- Takes the load's 600 kcmil copper cable (23 mm bare) at the back of a 400 A switch, and passes its current to a copper bar.
- Datum: the bar's rear face z = 0, +z to the front; its 8.4 mm hole y = 0; the cable comes from +y.
- The bar is 28 × 6 mm and ends square at y 13.4.
- The lug lies in an insulating bay: sill at z −12 from y 38 on, roof at z 23.2, channel 35.4 mm wide at the sill.
- Tools reach it only from the front, through roof openings at y 0 (22 mm) and y 33.5 (26 mm).
- The cable is clamped by an M24 × 1.5 screw, 18 mm long, at 68 N m.
- Fault and cable press the mouth onto the sill with an estimated 2 kN, to be tested.
- Cable strands must not reach the bar's end.
- Low mass matters: one person lifts the switch.
- 9,000 a year, three in each switch.

The bolt can only be turned from the front, with the bar between it and the lug. So the lug has a tang behind the bar, and the tang itself is the nut: 12 mm thick, it gives an M8 thread 1.5 diameters long.

Beyond the bar's end the lug rises into a barrel 36 mm long and 35 mm high. This step stands 0.1 mm from the square end of the bar, but that end is not the first thing to stop the lug from turning when the cable screw is tightened. The step meets the bar's corner, 14 mm to the side of the bolt, only when the mouth has swung 0.1 × 49.5 / 14 = 0.35 mm, and the channel leaves it 0.2 mm on each side. So the channel's moulded wall takes the twist first, with up to 68 N m / 0.049 m = 1.4 kN. This is still to be tested in a moulded bay, at the full 68 N m.

Tang and barrel make an L, so I saw 35 mm slices from an L-shaped extrusion, then bore, drill, tap and tin plate them. Aluminium 6061-T6 weighs less than a third of copper.

The cable's bore is 24.5 mm wide and 32 mm deep. It is blind: 4 mm of metal stops the strands short of the bar. The M24 thread meets it halfway along, under the roof's opening. The flat underside spreads the 2 kN on the sill.

The model, in build123d:

```python
"""Load lug. The bolt's hole is at the origin, on top of the tang."""

from build123d import *

LUG, LUG_R = (35, 37, 45), 1.5
LUG_BORE, LUG_BORE_Z = 24.5, 27  # one 600 kcmil cable
LUG_MOUTH = 26
LUG_THREAD = 24
LOAD_TANG = (27, 12)
LOAD_BARREL = (36, 23)
LOAD_BORE_L, LOAD_BORE_Z, LOAD_LUG_SCREW_Y = 32, LOAD_BARREL[1] - LUG[2] + LUG_BORE_Z, 33.5
CUT = Mode.SUBTRACT


def level(z):
    return Plane.XY.offset(z)


def side(x):
    """Sketch in (y, z); it extrudes toward +x."""
    return Plane.YZ.offset(x)


def front(y):
    """Sketch in (x, z); it extrudes toward -y."""
    return Plane.XZ.offset(-y)


def profile(points, radius=0, mode=Mode.ADD):
    """Sketch a polygon with round corners; a point's third number is its own radius."""
    with BuildSketch(mode=Mode.PRIVATE) as sketch:
        Polygon(*(p[:2] for p in points), align=None)
        for point in points:
            if corner := point[2] if len(point) > 2 else radius:
                fillet(sketch.vertices().sort_by_distance((*point[:2], 0))[0], corner)
    add(sketch.sketch, mode=mode)


def circles(points, diameter, mode=Mode.ADD):
    with Locations(*points):
        Circle(diameter / 2, mode=mode)


def drafted_prism(face, length, angle):
    way = face.normal_at() * length
    prism = Solid.extrude(face, way)
    walls = [wall for wall in prism.faces() if abs(wall.normal_at().dot(way)) < 1e-6]
    return prism.draft(walls, Plane(face.center(), z_dir=way), angle)


def rounds(plane, points, diameter, length, mode=Mode.ADD, taper=0, both=False):
    """Bosses, or with CUT holes, from a plane."""
    with BuildSketch(plane, mode=Mode.PRIVATE) as sketch:
        circles(points, diameter)
    if taper:
        add([drafted_prism(face, length, taper) for face in sketch.sketch.faces()], mode=mode)
    else:
        extrude(sketch.sketch, length, both=both, mode=mode)


ORIGIN = [(0, 0)]


def load_lug_section():
    (tang, thickness), (length, height) = LOAD_TANG, LOAD_BARREL
    back, mouth = tang / 2, tang / 2 + length
    with BuildSketch(mode=Mode.PRIVATE) as section:
        profile([(-back, -thickness), (mouth, -thickness), (mouth, height), (back, height), (back, 0, 0), (-back, 0)], LUG_R)
    return section.face()


(tang, thickness), (length, height) = LOAD_TANG, LOAD_BARREL
section = side(0) * load_lug_section()
with BuildPart() as lug:
    extrude(section, LUG[0] / 2, both=True)
    rounds(front(tang / 2 + length), [(0, LOAD_BORE_Z)], LUG_BORE, LOAD_BORE_L, CUT)
    with Locations((0, LOAD_LUG_SCREW_Y, height)):
        CounterSinkHole(LUG_THREAD / 2, LUG_MOUTH / 2, height - LOAD_BORE_Z, 90)
    rounds(level(0), ORIGIN, 8, -thickness, CUT)

result = lug.part
```
